Between two white links of a robot arm, each 84 mm across, lies a joint 40 mm wide whose screw heads must be covered. The cover stays with the first link while the second turns past it at up to 180°/s. Measured from the first link's edge, a steel gear ring 82 mm across lies between 13.5 and 28.3 mm. It has two opposite radial M2.5 threads at 25.5 mm. The collars on either side are 80 mm across, and the second one turns. Cast edges may be off by 0.4 mm. A technician must be able to take the cover off with both links in place. Two such pieces close one joint, which makes 2,000 a year; they carry no load.

To come off sideways, the cover has to be split, so each piece is half a ring held by one M2.5 screw. Laser-cut 5052 sheet, rolled and painted white like the links, needs no dedicated tool.

The sheet is 1 mm thick. Rolled to 82 mm inside, it rests on the gear ring and comes out at 84 mm, level with the links. It clears both collars by 1 mm.

The piece is 38.7 mm wide. That leaves 0.5 mm to the fixed link and 0.8 mm to the turning one, so a casting 0.4 mm out still does not rub. Each half spans 179.7°, which leaves about 0.2 mm at each joint between the halves. The 2.9 mm screw hole sits in the middle of the arc, at 25.5 mm, over the gear ring's thread.

The model, in FreeCAD:

```python
"""Band white. Half of a joint's band, with its screw hole on x. It is split so that it comes off with the links in place"""

import FreeCAD as App
import Part
from FreeCAD import Vector

CLEAR = {2.5: 2.9, 3: 3.4, 4: 4.5, 5: 5.5, 6: 6.6}

# z runs toward the output, from the edge of the link that holds the motor.
d = 84  # over the band
width = 40  # from link to link
collar = 9.5
lip = 1.5

BAND_T, BAND_SPAN = 1, 179.7
BAND_GAPS = (0.5, 0.8)  # to the fixed and the turning link's shoulder, as cast, within 0.4

r = d / 2
band_r = r - BAND_T
gear_z = collar + lip
output_z = width - gear_z
band_screw_z = output_z - 3.5


def ring_section(bore, d, z0, z1):
    """The face of a ring's half section, in the XZ plane."""
    points = [(bore / 2, z0), (d / 2, z0), (d / 2, z1), (bore / 2, z1)]
    corners = [Vector(x, 0, z) for x, z in points]
    return Part.Face(Part.makePolygon(corners + corners[:1]))


section = ring_section(2 * band_r, d, BAND_GAPS[0], width - BAND_GAPS[1])
section.rotate(Vector(0, 0, 0), Vector(0, 0, 1), -BAND_SPAN / 2)
band = section.revolve(Vector(0, 0, 0), Vector(0, 0, 1), BAND_SPAN)

hole = Part.makeCylinder(CLEAR[2.5] / 2, 3, Vector(r + 1, 0, band_screw_z), Vector(-1, 0, 0))
band = band.cut(hole)

result = band
Part.show(result)
```
